A drone's spray tank hangs by one rail on each side. Datum: body centre, nose to −y, the side at +x shown; the other mirrors it, without the lead eye.

- Tank bosses with M4 threads below the rail: x = 91, y = ±30 and ±88. A jig places them when they are welded into the moulded tank, whatever it has shrunk; an error of some tenths of a millimetre is left.
- The tank's wall, with its corner radius, reaches x = 82.
- Posts up to the body, M4: x = 113, y = ±72 and ±106.
- A hose tee stands in a grommet with a 20 mm hole at (117, 4).
- Two leads, up to 4.8 mm thick, pass a grommet with a 13 mm hole at (113, −23). Their plugs are fitted afterwards, do not fit through, and must stay on when the leads are taken out.

At full thrust each rail carries 130 N. Chemicals drip on it. 300 a year.

The bosses and posts are only 22 mm apart across the rail, so a flat strip can bridge them. I laser-cut it from 2 mm aluminium 5052. Bending is worst along the strip, beside the lead eye: each boss takes about a quarter of the load, 32.5 N, and the inner ones hang 42 mm from the nearest posts. 32.5 N × 42 mm over the 16.3 mm³ of section left there is about 84 MPa. 5052-H32 yields at about 160 MPa, so the strip holds with a factor of 1.9.

The strip is 40 × 228 mm and starts at x = 82, just clear of the tank's corner. The holes over the bosses are 5.5 mm for M4 screws and take up the error that the jig leaves; those at the posts are 4.5 mm and place the rail.

A round ear, 30 mm across, leaves 5 mm of metal round the tee's hole. From the lead eye a 6 mm slot runs out to the edge, so the leads slip out sideways with their plugs on. Being flat, the same rail is turned over for the other side, where the eye stays empty.

The model, in build123d:

```python
"""Tank rail."""

from build123d import *

CLEAR = {3: 3.4, 4: 4.5}
RAIL_INSERT_X, RAIL_INSERT_Y = 91, (-88, -30, 30, 88)
RAIL_X, RAIL_W, RAIL_L, RAIL_T, RAIL_GROMMET = 102, 40, 228, 2, (13, 10, 16)
RAIL_HOLE = 5.5  # the bosses are placed by a jig, whatever the tank shrinks, and these holes take what is left
HANGER_X = 113
HANGER_Y = (-106, -72, 72, 106)
RISER_X = 117
RISER_Y = 4
RISER_EAR_D = 30
LEAD_HOLE_Y = -23
BIG_GROMMET = (20, 14, 25)
SIDES = (1, -1)
RISERS = [(s * RISER_X, RISER_Y) for s in SIDES]

with BuildPart() as rail:
    with BuildSketch():
        with Locations((RAIL_X, 0)):
            RectangleRounded(RAIL_W, RAIL_L, 6)
        with Locations(RISERS[0]):
            Circle(RISER_EAR_D / 2)
        with Locations((HANGER_X, LEAD_HOLE_Y)):  # the leads of pump and meter slip out here with their plugs on
            Rectangle(RAIL_W, 6, align=(Align.MIN, Align.CENTER), mode=Mode.SUBTRACT)
    extrude(amount=RAIL_T)
    with Locations([(RAIL_INSERT_X, y) for y in RAIL_INSERT_Y]):
        Hole(RAIL_HOLE / 2)
    with Locations([(HANGER_X, y) for y in HANGER_Y]):
        Hole(CLEAR[4] / 2)
    with Locations(RISERS[0]):
        Hole(BIG_GROMMET[0] / 2)
    with Locations((HANGER_X, LEAD_HOLE_Y)):
        Hole(RAIL_GROMMET[0] / 2)

result = rail.part
```
